In a small nylon socket, one threaded piece has to hold down a leaf spring, carry a contact strip above it and take the terminal screw. Heights are from the floor of the pocket it sits in.

- Pocket: 4.9 mm square at the floor, with a 3.0 mm hole 1.7 mm deep in its middle.
- Spring: lies on the floor, 0.6 mm thick, with a 3.4 mm hole.
- Contact: 0.5 mm thick, underside at 1.7 mm.
- Screw: M2 x 3, clamping the contact and a 0.5 mm cable core.

The spring carries 5 N at 12.5 mm from the axis. It pivots on the edge of its support, 2.3 mm from the axis, and so lifts this piece with about 22 N. Air at up to 100 °C, no vacuum. Output: 10,000 a year.

Three jobs on one axis suggest a flanged, threaded bush. Free-cutting brass is turned, knurled, tapped and parted from bar, then faced where the contact lies. It conducts heat well, so the bush can be pressed hot into the nylon.

The flange is 4.5 mm across, which fits the pocket and covers the spring's hole. It is 1.1 mm high, filling the space from the spring's top at 0.6 mm to the contact at 1.7 mm.

Below it the shank is 2.1 mm long: 0.6 mm through the spring and 1.5 mm into the hole, 0.2 mm short of the bottom. The last 0.3 mm is a plain 2.9 mm pilot that starts it straight. The knurled part above grips over 1.2 mm, so 22 N on π x 3.0 x 1.2 = 11 mm² is about 2 MPa in the nylon. The M2 thread goes right through, so the screw cannot bottom.

The part in build123d (millimetres):

```python
"""Terminal bush.

Its origin is under the flange, 0.6 mm above the pocket's floor.
BLADE_Z, SPRING_Z and CONTACT_Z are heights from the socket's back, 2.5 mm below that floor.
"""

from build123d import *

RIM_BREAK = 0.1
BLADE_T = 0.8
BLADE_Z = 3.4
CONTACT_Z = BLADE_Z + BLADE_T
SPRING_T = 0.6
SPRING_Z = 2.5
BUSH_D, BUSH_L, FLANGE_D, PILOT_D, PILOT_L = 3.03, 2.1, 4.5, 2.9, 0.3
FLANGE_H = CONTACT_Z - SPRING_Z - SPRING_T
THREAD_D = 2.0
ON_BASE = (Align.CENTER, Align.CENTER, Align.MIN)
HANGING = (Align.CENTER, Align.CENTER, Align.MAX)

with BuildPart() as bush:
    Cylinder(FLANGE_D / 2, FLANGE_H, align=ON_BASE)
    Cylinder(BUSH_D / 2, BUSH_L - PILOT_L, align=HANGING)  # knurled up to 3.25
    Cylinder(PILOT_D / 2, BUSH_L, align=HANGING)
    chamfer(bush.edges().sort_by(Axis.Z)[0], RIM_BREAK)
    Hole(THREAD_D / 2)

result = bush.part
```
